On the right of a mower's deck, a sprung flap covers the side outlet. This part carries the flap's hinge pin. The datum is on the deck's flat top, midway between two M6 screws that stand 71 mm ahead of it and 71 mm behind.

- Pin: 6 mm, lying fore and aft, 4.6 mm outboard of the datum and 14 mm up. It is held at both ends.
- The flap's hinge is 166 mm long and must turn freely between the supports.
- Between them, nothing but the screw heads may stand higher than 5 mm: a spring sits round the pin, and a chute hooks under it.
- The spring's fixed leg presses down with up to 180 N on an edge 15.6 mm inboard of the pin and 11 mm below its centre, 40 mm ahead of the datum. The pin is lifted by about 200 N in all.
- Wet grass, stones.
- 100,000 a year.

A shallow U of 3 mm S235 steel does it: a flat base on the deck and an ear at each end. The ears stand 168 mm apart inside, which gives the flap 1 mm of play at each end, and their 6.2 mm holes take the pin.

The base is 22 mm wide, so its inner edge lies just where the spring's leg comes down, and its upper face is at the right height.

The spring's leg bears 40 mm ahead of the middle, so the front ear takes most of the lift: 200 N × (85.5 + 40) / 171 = 147 N, 14.5 mm outside its screw. Across the 6.6 mm screw hole that gives 2,130 N mm / 23 mm³ = 93 MPa, well below the yield of 235 MPa.

The part is pierced, trimmed and bent in a progressive die, then zinc plated. The bends have an inside radius of one thickness, and the holes lie clear of them. The ears' upper corners are rounded to 6 mm.

The model, in OpenSCAD:

```openscad
// Flap bracket.

$fn = 96;

M6_CLEAR = 6.6;
DECK_TOP = 116;
PIN_D = 6;
FLAP_X = -207.6;
FLAP_Z = 130;
BRACKET_T = 3;
BRACKET_W = 22;
BRACKET_R = 6;
BRACKET_HALF = 87;
BRACKET_X = -203;
HOOK_Y = 71;

BRACKET_EYE = [FLAP_X - BRACKET_X, FLAP_Z - DECK_TOP];
BRACKET_TOP = FLAP_Z - DECK_TOP + 9;

t = BRACKET_T;
w = BRACKET_W / 2;
top = BRACKET_TOP;
eps = 0.01;

// Rectangle from bottom to height, with its two lower corners rounded.
module trough(half, bottom, height, r) {
    hull() {
        for (y = [-1, 1] * (half - r))
            translate([y, bottom + r]) circle(r);
        translate([-half, bottom + r])
            square([2 * half, height - bottom - r]);
    }
}

// Bent strip, seen along X.
module side_profile() {
    difference() {
        trough(BRACKET_HALF, 0, top + eps, 2 * t);
        trough(BRACKET_HALF - t, t, top + 2 * eps, t);
    }
}

// Upright with rounded top corners, seen along Y.
module front_profile() {
    hull() {
        for (x = [-1, 1] * (w - BRACKET_R))
            translate([x, top - BRACKET_R]) circle(BRACKET_R);
        translate([-w, -eps])
            square([2 * w, top - BRACKET_R + eps]);
    }
}

module bracket() {
    intersection() {
        rotate([90, 0, 90])
            linear_extrude(2 * (w + eps), center = true) side_profile();
        rotate([90, 0, 0])
            linear_extrude(2 * (BRACKET_HALF + eps), center = true) front_profile();
    }
}

module screws() {
    for (y = [-HOOK_Y, HOOK_Y])
        translate([0, y, -1]) cylinder(h = t + 2, d = M6_CLEAR);
}

module pin() {
    translate([BRACKET_EYE[0], 0, BRACKET_EYE[1]])
        rotate([90, 0, 0])
            cylinder(h = 180, d = PIN_D + 0.2, center = true);
}

difference() {
    bracket();
    screws();
    pin();
}
```
